Behind the patient's pelvis is an upholstered pad, and this is its stiff back. Foam goes on the front, and 1 mm vinyl is drawn round everything; the finished pad is 280 x 246 mm.

Datum: the pad's centre.
- It bolts to a steel plate, 220 x 170 mm, with a 90 x 110 mm window in the middle.
- Four M6 screws come through the plate at 90 mm to each side, 65 mm above and below.
- They go into bought tee nuts, which are put in from the front. Their barrels need a 7.7 mm hole and reach 7.7 mm deep.
- Two screw heads, 14 mm across and 4.4 mm high, stand out of the plate 75 mm to each side, 14 mm below centre.
- The patient presses with up to 4.5 kN, spread over the pad.
- Dry rooms. We make 60 a year.

Plywood holds the tee nuts' prongs, takes staples and routs to shape without tooling. The tee nuts settle the thickness: their barrels are 7.7 mm deep, so a thin board would let them through onto the steel plate. I use 12 mm.

Strength is no problem at that thickness. Spread over the board, 4.5 kN is 0.07 MPa. Across the plate's 90 mm window that bends the wood to about 2.8 MPa, and less where the board overhangs the plate.

The outline is 278 x 244 mm, which is the finished pad less 1 mm of vinyl all round. The corners have a 10 mm radius, so the cloth goes round without a sharp fold.

Four 7.7 mm holes take the tee nuts. Two 16 mm holes clear the screw heads, so the board lies flat on its plate. They go right through, which saves setting a pocket depth, and the foam covers them. Paint seals the wood.

The model, in FreeCAD:

```python
"""Seat board."""

import FreeCAD as App
import Part
from FreeCAD import Vector

BOARD_T = 12
VINYL_T = 1
PADS = {
    "knee": (172, 100, 68, 8, [(-52, 0), (48, -26), (48, 26)]),
    "popliteal": (194, 140, 85, 8, [(-52, 0), (52, 0)]),
    "spacer": (150, 126, 22, 8, []),
    "seat": (280, 246, 75, 8, [(x, y) for x in (-90, 90) for y in (-65, 65)]),
    "scapular": (564, 112, 76, 12, [(x, y) for x in (-180, 180) for y in (-24, 24)]),
    "chest": (268, 84, 62, 12, [(-95, 0), (95, 0)]),
}
TEE_HOLE = 7.7
SEAT_W = 1064
ROD_X = 75
ROD_W = 1050


def holes(points, d):
    return [Part.makeCylinder(d / 2, BOARD_T, Vector(x, y, 0)) for x, y in points]


def grid(xs, ys):
    return [(x, y) for x in xs for y in ys]


def both(x):
    return (x, -x)


def board_thickness(kind):
    return BOARD_T if PADS[kind][4] else BOARD_T / 2


kind = "seat"

long, high, _, edge, screws = PADS[kind]
length = long - 2 * VINYL_T
width = high - 2 * VINYL_T
thickness = board_thickness(kind)

board = Part.makeBox(length, width, thickness, Vector(-length / 2, -width / 2, 0))
corners = [e for e in board.Edges if e.BoundBox.ZLength > thickness / 2]
board = board.makeFillet(edge + 2, corners)
if screws:
    board = board.cut(holes(screws, TEE_HOLE))
if kind == "seat":  # room for the two screw heads that stand out of the plate
    board = board.cut(holes(grid(both(ROD_X), [ROD_W - SEAT_W]), 16))

result = board
Part.show(result)
```
